We need a cover for the open sides of a robot's upper arm, the same piece left and right if you can: two per arm, 400 a year. Take the shoulder axis as origin, x towards the elbow, and heights from the arm's rim.

In its plane, the rim's outside is R78.5 round the shoulder and R53 round x = 293. Between them it narrows, in a hollow of R160.5, to a half width of 57 at x = 114. M4 threads stand in the rim's plane at (38.5, ±57) and (264.5, ±40). Pulleys, screw heads and moving leads rise up to 15.5 mm above the rim, but stay at least 20 mm inside its edge. The cover carries no load except students' hands, in a dry classroom, and it comes off for service. No screw head should stick out where a sleeve can catch.

Rim and threads are symmetrical about the arm's long axis, so one shape fits both sides, and one mould makes all 400. The cover is injection moulded in ABS and painted.

The crown is 20 mm high with a wall of about 2.5 mm, which leaves 17.5 mm inside at the middle and about 16 mm at 20 mm from the edge. That clears the 15.5 mm of moving parts. The sides curve in steadily, so the piece has draft all round. Its edge stands 0.5 mm inside the rim, at R78 and R52.5, so that a small mismatch doesn't overhang. `ARM_COVER_STEP` is 1 for this: it counts from the program's outline of R79 and R53.5, which lies 0.5 mm outside the rim, so a step of 0.5 would leave the edge flush.

The screws seat 8 mm above the rim, at the bottom of wells 8 mm wide. An M4 head is 4 mm high and ends well below the surface there. Bosses of 12 mm carry each screw's clamping force straight down to its thread. A small post inside takes the mould's gate, so its mark is hidden.

The model, in CadQuery:

```python
"""Arm cover."""

import math
import cadquery as cq

ARM_LENGTH = 290  # shoulder axis to elbow axis
DRAFT = math.tan(math.radians(1.1))
CLEAR = {3: 3.4, 4: 4.5, 5: 5.5, 6: 6.6, 10: 11}  # ISO 273
SINK = {3: 6.5, 4: 8, 5: 10, 6: 11}  # room for a cap screw's head


def pairs(*points):
    return [(x, side * y) for x, y in points for side in (1, -1)]


def around(circles, z=0, inset=0):
    """The outline that runs anticlockwise round circles (x, y, r) on their tangents. A negative r is a hollow."""
    circles = [(x, y, r - inset) for x, y, r in circles]
    normals = [math.atan2(b[1] - a[1], b[0] - a[0]) - math.acos((a[2] - b[2]) / math.dist(a[:2], b[:2])) for a, b in zip(circles, circles[1:] + circles[:1])]
    point = lambda c, t: cq.Vector(c[0] + c[2] * math.cos(t), c[1] + c[2] * math.sin(t), z)
    edges = []
    for k, c in enumerate(circles):
        start, end = normals[k - 1], normals[k]
        sweep = (end - start) % math.tau if c[2] > 0 else -((start - end) % math.tau)
        edges.append(cq.Edge.makeThreePointArc(point(c, start), point(c, start + sweep / 2), point(c, end)))
        edges.append(cq.Edge.makeLine(point(c, end), point(circles[(k + 1) % len(circles)], end)))
    return cq.Wire.assembleEdges(edges)


def turned(profile, points):
    """Solids of revolution from corners (r, z), one on each point."""
    body = cq.Workplane("XZ").polyline(profile).close().revolve(360, (0, 0, 0), (0, 1, 0)).val()
    return cq.Workplane("XY").pushPoints(points).eachpoint(lambda at: body.moved(at))


SHOULDER_R, ARM_END_R, ARM_END, WAIST = 79, 53.5, ARM_LENGTH + 3, (114, 217.5, 160)
ARM_OUTLINE = [(0, 0, SHOULDER_R), (WAIST[0], -WAIST[1], -WAIST[2]), (ARM_END, 0, ARM_END_R), (WAIST[0], WAIST[1], -WAIST[2])]
ARM_RIM = 86
ARM_OUTSIDE = 106
ARM_COVER_SCREWS, ARM_COVER_SEAT, ARM_COVER_STEP = pairs((38.5, 57), (264.5, 40)), 8, 1  # the step counts from ARM_OUTLINE, 0.5 outside the rim
ARM_COVER_GATE = (185, 42)  # a post inside the cover takes the mould's gate
ARM_DOME = [(0, 0), (0.6, 5), (3, 10.5), (7.5, 14.8), (13, 17.2), (19, 18.6), (25, 19.4), (31, 19.9), (37, 20.3)]  # inset and height of the cover's crown
ARM_DOME_INSIDE = [(2.4, -1), (3.1, 4.5), (5.1, 9.2), (8.9, 12.7), (13.8, 14.8), (19.4, 16.1), (25.2, 16.8), (31.1, 17.2), (37, 17.5)]


def hanging_boss(d, height, points, z=0):
    """A cover's drafted round bosses, d across where they end at z."""
    return turned([(0, z), (d / 2, z), (d / 2 + 2 * DRAFT * height, z + height), (0, z + height)], points)


def screw_well(d, seat, points):
    """The room for a cap screw's head, with draft."""
    return hanging_boss(d, 40, points, seat)


def screw_pin(d, seat, points):
    return turned([(0, -1), (CLEAR[d] / 2 + 0.1, -1), (CLEAR[d] / 2, seat), (0, seat)], points)


def crown(rows):
    return cq.Workplane(obj=cq.Solid.makeLoft([around(ARM_OUTLINE, z, ARM_COVER_STEP + inset) for inset, z in rows]))


above = cq.Workplane("XY", origin=(ARM_LENGTH / 2, 0, ARM_OUTSIDE - ARM_RIM)).rect(500, 200).extrude(10)
outside = crown(ARM_DOME).cut(above, clean=False)

inside = (
    crown(ARM_DOME_INSIDE)
    .cut(hanging_boss(2.2, 22, [ARM_COVER_GATE]), clean=False)
    .cut(hanging_boss(12, 40, ARM_COVER_SCREWS), clean=False)
)

result = (
    outside
    .cut(screw_well(SINK[4], ARM_COVER_SEAT, ARM_COVER_SCREWS), clean=False)
    .cut(inside, clean=False)
    .cut(screw_pin(4, ARM_COVER_SEAT, ARM_COVER_SCREWS), clean=False)
)
```
